We need the roof of a quadcopter's equipment bay, which also carries the battery. Measure from the aircraft's centre, y rearward.

Below it stand eight 6 mm posts with M3 threads, at (±15.7, -85.5), (±12, ±36) and (±9.5, 98). Two upright camera cheeks, 2.5 thick with inner faces 19.4 apart, each send up a tab from y = -86.3 to -80.2. Each cheek also has a brow that begins at y = -95 and rises ahead of the plate.

The pack weighs 0.52 kg, is 40 wide, and lies from y = -86 to 46. Two 20 mm straps, centred at y = -57.5 and 12.8, pass round it and under the plate, and must not creep far along it. Two 4.4 mm power leads rise side by side at y = 55. For strength, count on 13 g upward, which presses the pack down with about 70 N. Yearly need: 1,000.

Six of the eight posts stand under the pack and share nearly all of the 70 N, so 2 mm of phenolic laminate will do, routed flat in one set-up.

The outline does most of the work. It narrows to 31 mm under the front strap and 27 under the rear one, and the wider shoulders at each end of these necks limit how far the straps can creep. The rear neck's front shoulder stands at y = 0, which leaves its strap about 3 mm. A neck that ran forward to y = -30.3 would let that strap creep 33 mm. At the nose, two horns reach to just behind the cheeks' brows. Each cheek is thus held by its brow in front and its tab in a slot.

The slots are 6.3 x 2.7, which leaves 0.1 mm of play all round. Their corners are relieved to a radius of 0.8, so that a 1.5 mm cutter can clear room for the square tabs.

A window nearly 18 mm wide behind the pack lets the power leads through. A slimmer one lightens the front. Near the tail are a 7.9 mm hole and two small slots.

The model, in build123d:

```python
"""Top plate."""

import math
from build123d import *

TOP_T = 2
CHEEK_T = 2.5
M3_CLEAR = 3.2
NOSE_POST = (15.7, -85.5)
MID_POST = (12, 36)
TAIL_POST = (9.5, 98)
CHEEK_X = 9.7
TAB_PLAY = 0.1
RELIEF_R = 0.8
CHEEK_HEAD = (-86.3, -80.2)
TOP_EDGE = [(0, -85.2, 8), (6.6, -87.6, 8), (9.6, -94.8, 1.2), (17.6, -92.4, 9), (20.9, -83.5, 5), (15.6, -77, 3), (15.6, -44.1, 2), (16.4, -42.6, 2), (16, -3.5, 5), (13.4, 0, 3),
            (13.4, 26, 3), (16, 30, 5), (17, 37.8, 10), (11.2, 83.6, 2), (16, 89, 2), (12.6, 102.6, 2), (7.6, 107.2, 1), (6.2, 96.7, 2), (0, 93.2, 2)]
TOP_WINDOWS = [[(0, -78.8, 1.5), (3.75, -74.5, 2), (3.75, -49.2, 2), (0, -45.2, 1.5)], [(0, 41.3, 1.5), (9, 47.8, 1.5), (4.3, 73, 2), (0, 76.9, 1.5)]]
TOP_HOLE_Y, TOP_HOLE_D, TOP_SLOT_X, TOP_SLOT = 85.6, 7.9, 6, (4.2, 2.1)


def pair(x, y):
    return [(x, y), (-x, y)]


def four(x, y):
    return pair(x, -y) + pair(x, y)


def both_sides(half):
    return half + [(-x, y, r) for x, y, r in reversed(half) if x]


def outline(corners):
    """A polygon with a radius at each corner."""
    points, bends = [Vector(x, y) for x, y, _ in corners], []
    for k, (corner, (_, _, radius)) in enumerate(zip(points, corners)):
        back, ahead = (points[k - 1] - corner).normalized(), (points[(k + 1) % len(points)] - corner).normalized()
        half = math.radians(back.get_angle(ahead)) / 2
        reach, sag = radius / math.tan(half), radius / math.sin(half) - radius
        bends.append((corner + back * reach, corner + (back + ahead).normalized() * sag, corner + ahead * reach))
    edges = []
    for k, bend in enumerate(bends):
        edges.append(Edge.make_line(bends[k - 1][2], bend[0]))
        if corners[k][2]:
            edges.append(Edge.make_three_point_arc(*bend))
    face = Face(Wire(edges))
    return face if face.normal_at().Z > 0 else -face


def tab_slots(spans):
    """Slots for the cheeks' tabs on both sides, with a cutter's relief in each corner."""
    with BuildSketch() as slots:
        for front, back in spans:
            length, width = back - front + 2 * TAB_PLAY, CHEEK_T + 2 * TAB_PLAY
            with Locations(*pair(CHEEK_X + CHEEK_T / 2, (front + back) / 2)):
                Rectangle(width, length)
                with GridLocations(0, length - 2 * RELIEF_R, 1, 2):
                    SlotCenterToCenter(width, 2 * RELIEF_R)
    return slots.sketch


POSTS = pair(*NOSE_POST) + four(*MID_POST) + pair(*TAIL_POST)

with BuildPart() as plate:
    extrude(outline(both_sides(TOP_EDGE)), TOP_T)
    for window in TOP_WINDOWS:
        extrude(outline(both_sides(window)), TOP_T, mode=Mode.SUBTRACT)
    extrude(tab_slots([CHEEK_HEAD]), TOP_T, mode=Mode.SUBTRACT)
    with BuildSketch():
        with Locations(*POSTS):
            Circle(M3_CLEAR / 2)
        with Locations((0, TOP_HOLE_Y)):
            Circle(TOP_HOLE_D / 2)
        with Locations(*pair(TOP_SLOT_X, TOP_HOLE_Y)):
            SlotOverall(*TOP_SLOT, rotation=90)
    extrude(amount=TOP_T, mode=Mode.SUBTRACT)

result = plate.part
```
